This cover closes a classroom robot's battery compartment (flame class V-0) and holds 100 g in an open nose tray; 2,000 are needed yearly. In mm, x forward from the axle and z up from the floor, it laps a lower shell at z 30 (x −70.7 to 61, 61 wide), with screws at (43, ±25.8) and (−42.5, ±24). It clears 35 square motors centred at z 33 out to y ±26, their 5 mm shafts, a cell topping at z 30.4 plus 1 for swelling, and a board topping at z 37.2 behind x −24.5. Controls behind x −48, outside y ±14, stay reachable. A 12.35 x 6.5 charging plug enters the tail at z 38.8, 2.5 mm light pipes stand at (−59, ±6), and a five-wire plug passes the roof at x −10. A deck at z 60.8 screws down at (7.7, ±24.2) and (−43, ±13).

The shape steps over what lies inside: roof at 57.5 mm above the motors, 46.2 at the tail and 42 at the nose. I mould it in V-0 PC-ABS with 2 mm walls and 1 degree of draft.

The tray is 41 mm wide. Its floor top is at z = 33.4, so its underside at 31.4 leaves the cell exactly its 1 mm to swell. Two pockets in that floor take 6 x 1 mm magnets.

The shaft slots are open at the seam, so the shell drops over fitted motors. Their sides lean 5 degrees because the mould halves shut against each other there. Inside, the front slope is relieved around the motors' corners.

The tail's rear corners are cut away over the controls, with the outer wall left as a low ledge. Standoffs rise from the roof to the deck; the rear pair starts 11 mm lower than the front pair, so webs tie it to the slope. The seam's rebate is 0.2 mm deeper than the lip, which lets the screws clamp the bosses first.

The part in CadQuery (millimetres):

```python
"""Upper shell."""

import math
import cadquery as cq

DRAFT, FINE_DRAFT, SHUT_OFF = 1.0, 0.5, 5.0
WALL = 2.0
INSIDE_R = WALL / 2
BOSS_D, PILOT_D, CLEAR_D, HEAD_ROOM_D = 4.6, 1.6, 2.3, 4.3  # for 2 mm thread-forming screws
SMALL_BOSS_D = 4.0
SMALL_PILOT_D = 1.3
MAGNET_T = 1.0
MAGNET_POCKET_D = 6.2
MAGNET_Y = 10.4
TYRE_R = 33.0
AXLE_Z = TYRE_R
BODY_W, NOSE_X, TAIL_X, END_BOW = 61.0, 61.0, -70.7, 3.0
NOSE_R, TAIL_R, CREST_R = 6.0, 3.0, 2.5
SEAM_Z, SEAM_GAP, LIP_H, LIP_T, LIP_PLAY = 30.0, 0.3, 1.5, 0.95, 0.2
NOSE_Z, HUMP_Z, TAIL_Z = 42.0, 57.5, 46.2
UPPER_SIDE = ((-43, TAIL_Z, 4), (-35, HUMP_Z, CREST_R), (14, HUMP_Z, CREST_R), (23, NOSE_Z, 7))  # x, z, radius
EDGE = 1.3
TRAY_X, TRAY_W, TRAY_Z, TRAY_WALL, TRAY_FRONT = 20.1, 41.0, 33.4, 1.7, 3.0
TRAY_RIM_R, TRAY_FLOOR_R = 1.0, 0.6
TRAY_NOTCH_W, TRAY_LIP_Z, TRAY_MAGNET_X = 33.0, 35.7, 42.8
WINDOW_X, WINDOW_Y, LEDGE_Z = -48.0, 14.0, 38.5  # the left window mirrors the right
NOSE_SCREWS, NOSE_SEAT_Z = [(43.0, s * 25.8) for s in (-1, 1)], 39.8
TAIL_SCREWS = [(-42.5, s * 24.0) for s in (-1, 1)]
SHAFT_SLOT_W = 7.0
USB_WINDOW = (12.6, 6.8)  # passes a USB-C plug's 12.35 x 6.5 overmould
LAMPS = [(-59.0, s * 6.0) for s in (-1, 1)]
PIPE_D = 2.5
VENT_W, VENT_L = 1.6, 24.0
OUTLETS_X = (-21, -1, 3)
MOTOR_W = 35.0
MOTOR_CORNER = 3.5
MOTOR_Y = 24.5
MOTOR_ROOM = 0.8  # to the upper shell; a 35.2 frame, the pilot, the bends and the lap take 0.55 of it
BRACKET_T = 1.5
RIB_T = 1.2
BOARD_Z = 35.6
BOARD_T = 1.6
BOARD_GAP = 0.4
BOARD_TOP = BOARD_Z + BOARD_T
USB_SIZE = (8.94, 6.8, 3.26)
DECK_Z = 60.8
DECK_SCREWS = [(7.7, s * 24.2) for s in (-1, 1)]
TAB_SCREWS, DECK_RESTS = [(-43.0, s * 13.0) for s in (-1, 1)], [(-33.0, s * 19.0) for s in (-1, 1)]
LINK_X = -10.0


def lean(height, angle=DRAFT):
    """How far a drafted wall leans over a height."""
    return abs(height) * math.tan(math.radians(angle))


def prism(outline, z0, z1, taper=DRAFT):
    """Extrudes an outline from z0 to z1; it narrows on the way by its draft."""
    solid = cq.Workplane("XY").placeSketch(outline).extrude(abs(z1 - z0), taper=taper)
    return (solid if z1 > z0 else solid.mirror("XY")).translate((0, 0, z0))


def pegs(places, d, z0, z1):
    """Round bosses or holes, d across at z0, that narrow towards z1."""
    height = z1 - z0
    cones = [
        cq.Solid.makeCone(d / 2, d / 2 - lean(height, FINE_DRAFT), abs(height), cq.Vector(x, y, z0), cq.Vector(0, 0, height))
        for x, y in places
    ]
    return cq.Workplane(obj=cq.Compound.makeCompound(cones))


def holes(places, d, z0, z1):
    return cq.Workplane("XY", origin=(0, 0, z0)).pushPoints(places).circle(d / 2).extrude(z1 - z0)


def pads(places, length, width, radius=0.0):
    """Rectangles with round corners."""
    outline = cq.Sketch().push(places).rect(length, width).reset()
    return outline.vertices().fillet(radius).reset() if radius else outline


def polygon(corners, inset=0.0):
    """A closed outline through corners (u, v) or (u, v, radius)."""
    points = [c[:2] for c in corners]
    outline = cq.Sketch().polygon([*points, points[0]])
    for u, v, radius in (c for c in corners if len(c) == 3):
        outline = outline.reset().vertices(cq.NearestToPointSelector((u, v, 0))).fillet(radius)
    outline = outline.reset()
    if inset:
        outline = cq.Sketch().face(outline.wires().val().offset2D(-inset, "intersection")[0])
    return outline


def both_sides(corners):
    """Completes a half outline by its mirror image in u."""
    return [*corners, *[(-c[0], *c[1:]) for c in reversed(corners)]]


def finger_notch(width, z, top, x0, x1):
    """A notch with sloping sides and round corners through a front wall."""
    half = [(width / 2 - 0.8, z, 2), (width / 2, top + 0.01, 1.2), (width / 2 + 2, top + 0.3), (width / 2 + 2, top + 1)]
    return cq.Workplane("YZ", origin=(x0, 0, 0)).placeSketch(polygon(both_sides(half))).extrude(x1 - x0)


def corners_of(room):
    """The sharp outer edges of a room, which become inside corners of the piece that it is cut from."""
    solid = room.val()
    sharp = []
    for edge in solid.Edges():
        middle = edge.positionAt(0.5)
        normals = [face.normalAt(middle) for face in edge.ancestors(solid, "Face").Faces()]
        across = normals[0] - normals[-1]
        if math.degrees(normals[0].getAngle(normals[-1])) > 30 and not solid.isInside(middle + across * 0.05):
            sharp.append(edge)
    return sharp


def body_plan(inset=0.0):
    """The body's outline at the seam."""
    y = BODY_W / 2
    nose, tail = NOSE_X - END_BOW, TAIL_X + END_BOW
    plan = (
        cq.Sketch()
        .arc((nose, -y), (NOSE_X, 0), (nose, y))
        .segment((nose, y), (tail, y))
        .arc((tail, y), (TAIL_X, 0), (tail, -y))
        .segment((tail, -y), (nose, -y))
        .assemble()
        .reset()
        .vertices(">X")
        .fillet(NOSE_R)
        .reset()
        .vertices("<X")
        .fillet(TAIL_R)
        .reset()
    )
    if inset:
        plan = cq.Sketch().face(plan.wires().val().offset2D(-inset)[0])
    return plan


def half_body(inset=0.0):
    """The solid above the seam; with an inset, the room inside it."""
    corners = [(x, z, r + INSIDE_R if inset and r == CREST_R else r) for x, z, r in UPPER_SIDE]
    rim, past = SEAM_Z + (SEAM_GAP / 2 if not inset else -2), SEAM_Z - 10
    profile = [(TAIL_X - 5, past), (TAIL_X - 5, corners[0][1]), *corners, (NOSE_X + 5, corners[-1][1]), (NOSE_X + 5, past)]
    side = cq.Workplane("XZ").placeSketch(polygon(profile, inset)).extrude(BODY_W, both=True)
    half = prism(body_plan(inset), rim, HUMP_Z + 1).intersect(side)
    if not inset:
        walls = half.faces().filter(lambda f: abs(f.normalAt().z) < 0.05)
        edges = walls.edges().filter(lambda e: min(abs(v.Z - SEAM_Z) for v in e.Vertices()) > 1)
        half = edges.chamfer(EDGE)
    return half


def tray_outline(grown):
    """The tray's outline; its front runs parallel to the bowed nose."""
    bow_r = ((BODY_W / 2) ** 2 + END_BOW**2) / (2 * END_BOW)
    back, tip, y = TRAY_X - grown, NOSE_X - TRAY_FRONT + grown, TRAY_W / 2 + grown
    front = NOSE_X - bow_r + math.sqrt((bow_r - TRAY_FRONT + grown) ** 2 - y**2)
    return (
        cq.Sketch()
        .arc((front, -y), (tip, 0), (front, y))
        .segment((front, y), (back, y))
        .segment((back, y), (back, -y))
        .segment((back, -y), (front, -y))
        .assemble()
        .reset()
        .vertices(">X")
        .fillet(1.0 + grown)
        .reset()
        .vertices("<X")
        .fillet(2.5 + grown)
        .reset()
    )


def rear_windows(grown=0.0):
    """The two open corners of the tail, over the main board."""
    return pads([(WINDOW_X - 15, s * (WINDOW_Y + 15)) for s in (-1, 1)], 30 + 2 * grown, 30 + 2 * grown, 1.0 + grown)


def usb_window():
    return pads([(0, BOARD_TOP + USB_SIZE[2] / 2)], USB_WINDOW[0] + 0.6, USB_WINDOW[1] + 0.6, 2.0)


def shaft_slot():
    """Passes a motor's shaft; its sides lean, since the mould's halves shut on them"""
    r, foot = SHAFT_SLOT_W / 2, SEAM_Z - 1
    return polygon(both_sides([(r + lean(AXLE_Z - foot, SHUT_OFF), foot), (r - lean(r, SHUT_OFF), AXLE_Z + r, 3)]))


def wall_bosses(places, d):
    """Bosses that run into the side wall next to them."""
    return pads([(x, y + math.copysign(3, y)) for x, y in places], d, d + 6, d / 2 - 0.1)


room = half_body(WALL)
# The tray's tub and the walls round the windows hang from the roof.
tub = lean(HUMP_Z - TRAY_Z)
room = room.cut(
    prism(pads([(TRAY_X + 25, 0)], 50 + 2 * (TRAY_WALL + tub), TRAY_W + 2 * (TRAY_WALL + tub), 2.5 + TRAY_WALL), HUMP_Z, TRAY_Z - WALL)
)
room = room.cut(prism(rear_windows(WALL), HUMP_Z, BOARD_TOP + BOARD_GAP))
room = room.newObject([e for e in corners_of(room) if e.BoundingBox().zmax > LEDGE_Z]).fillet(INSIDE_R)
# The slope is relieved round the motors' upper front corners
front, knee = MOTOR_W / 2 + MOTOR_ROOM, AXLE_Z + MOTOR_W / 2 - MOTOR_CORNER + MOTOR_ROOM / 2
relief = [(0, SEAM_Z), (front + lean(knee - SEAM_Z), SEAM_Z), (front, knee), (front - MOTOR_CORNER, knee + MOTOR_CORNER), (0, knee + MOTOR_CORNER)]
room = room.union(cq.Workplane("XZ").placeSketch(polygon(relief)).extrude(MOTOR_Y + BRACKET_T + MOTOR_ROOM, both=True))
# Screw bosses
room = (
    room.cut(prism(pads(NOSE_SCREWS, HEAD_ROOM_D + 3.2, 10), NOSE_Z, NOSE_SEAT_Z - 1.8))
    .cut(prism(wall_bosses(NOSE_SCREWS, BOSS_D + 0.2), NOSE_Z, SEAM_Z + LIP_H, FINE_DRAFT))
    .cut(pegs(TAIL_SCREWS, BOSS_D + 0.2, TAIL_Z + 4, BOARD_TOP))
    .cut(pegs(DECK_SCREWS, SMALL_BOSS_D, HUMP_Z, HUMP_Z - 3))
)

shell = half_body()
# Tray with a blended rim and floor.
shell = shell.cut(prism(tray_outline(lean(HUMP_Z - TRAY_Z)), HUMP_Z, TRAY_Z))
tray_y = TRAY_W / 2 + 1
rim = cq.selectors.BoxSelector((0, -tray_y, NOSE_Z - 0.1), (NOSE_X, tray_y, HUMP_Z - 5), boundingbox=True)
floor = cq.selectors.BoxSelector((0, -tray_y, TRAY_Z - 0.1), (NOSE_X, tray_y, TRAY_Z + 0.1), boundingbox=True)
shell = shell.edges(rim).fillet(TRAY_RIM_R)
shell = shell.edges(floor).fillet(TRAY_FLOOR_R)
# Standoffs for the deck, the rear ones webbed to the slope, and two rests that bear the deck between them
shell = (
    shell.union(pegs(DECK_SCREWS, SMALL_BOSS_D, HUMP_Z - 1, DECK_Z))
    .union(pegs(TAB_SCREWS, BOSS_D + 0.4, TAIL_Z - 1, DECK_Z))
    .union(prism(pads([(x + 4.5, y) for x, y in TAB_SCREWS], 9, RIB_T + 0.2), TAIL_Z - 1, HUMP_Z - 1, FINE_DRAFT))
    .union(prism(pads(DECK_RESTS, RIB_T + 0.2, 8), HUMP_Z - 1, DECK_Z, FINE_DRAFT))
    .cut(room)
)
# The tray's notch and two magnet pockets.
shell = shell.cut(finger_notch(TRAY_NOTCH_W, TRAY_LIP_Z, NOSE_Z, NOSE_X - 6, NOSE_X + 1))
lip_bevel = prism(pads([(NOSE_X, 0)], 12, TRAY_NOTCH_W - 2.4), TRAY_LIP_Z - EDGE, TRAY_LIP_Z + 1, 0).cut(
    prism(body_plan(), TRAY_LIP_Z - EDGE, TRAY_LIP_Z + 1, 45)
)
shell = shell.cut(lip_bevel)
shell = shell.cut(holes([(TRAY_MAGNET_X, s * MAGNET_Y) for s in (-1, 1)], MAGNET_POCKET_D, TRAY_Z - MAGNET_T, TRAY_Z + 1))
# Windows: the outer wall stays as a low ledge.
shell = shell.cut(prism(rear_windows(lean(HUMP_Z - LEDGE_Z)), HUMP_Z, LEDGE_Z))
shell = shell.cut(prism(rear_windows(), BOARD_TOP, LEDGE_Z + 0.5, 0).intersect(half_body(WALL)))
for s in (-1, 1):
    bevel = [(s * (WINDOW_Y - EDGE - 0.1), TAIL_Z), (s * WINDOW_Y, TAIL_Z - EDGE - 0.1), (s * WINDOW_Y, TAIL_Z)]
    shell = shell.cut(cq.Workplane("YZ", origin=(WINDOW_X - 1, 0, 0)).placeSketch(polygon(bevel)).extrude(TAIL_X - WINDOW_X))
# Rebate of the lapped seam, deeper than the lip so that the screws clamp the bosses; slots for the motor shafts
rebate = prism(body_plan(LIP_T), SEAM_Z, SEAM_Z + LIP_H + LIP_PLAY, 0).cut(
    prism(body_plan(WALL + 2 * LIP_PLAY), SEAM_Z, SEAM_Z + LIP_H + LIP_PLAY, 0)
)
shell = shell.cut(rebate)
shell = shell.cut(cq.Workplane("XZ").placeSketch(shaft_slot()).extrude(BODY_W, both=True))
# Openings for the deck link, the motors' warm air, the charging plug and the light pipes
shell = (
    shell.cut(prism(pads([(LINK_X, 0)], 10, 17, 1.5), HUMP_Z + 1, HUMP_Z - WALL - 1, 0))
    .cut(prism(pads([(x, 0) for x in OUTLETS_X], VENT_W, VENT_L, 0.7), HUMP_Z + 1, HUMP_Z - WALL - 1, 0))
    .cut(cq.Workplane("YZ", origin=(TAIL_X - 1, 0, 0)).placeSketch(usb_window()).extrude(WALL + 2))
    .cut(holes(LAMPS, PIPE_D + 0.2, TAIL_Z - WALL - 1, TAIL_Z + 1))
)
# Screw holes.
shell = (
    shell.cut(holes(NOSE_SCREWS, HEAD_ROOM_D, NOSE_SEAT_Z, NOSE_Z + 1))
    .cut(pegs(NOSE_SCREWS, CLEAR_D + 0.1, SEAM_Z + LIP_H, NOSE_SEAT_Z))
    .cut(holes(TAB_SCREWS, PILOT_D, DECK_Z - 7.5, DECK_Z))
    .cut(pegs(TAB_SCREWS, CLEAR_D + 0.3, TAIL_Z - WALL - 1, DECK_Z - 9))
    .cut(holes(TAIL_SCREWS, PILOT_D, BOARD_TOP, BOARD_TOP + 6))
    .cut(holes(DECK_SCREWS, SMALL_PILOT_D, DECK_Z - 5.2, DECK_Z))
)

result = shell
```
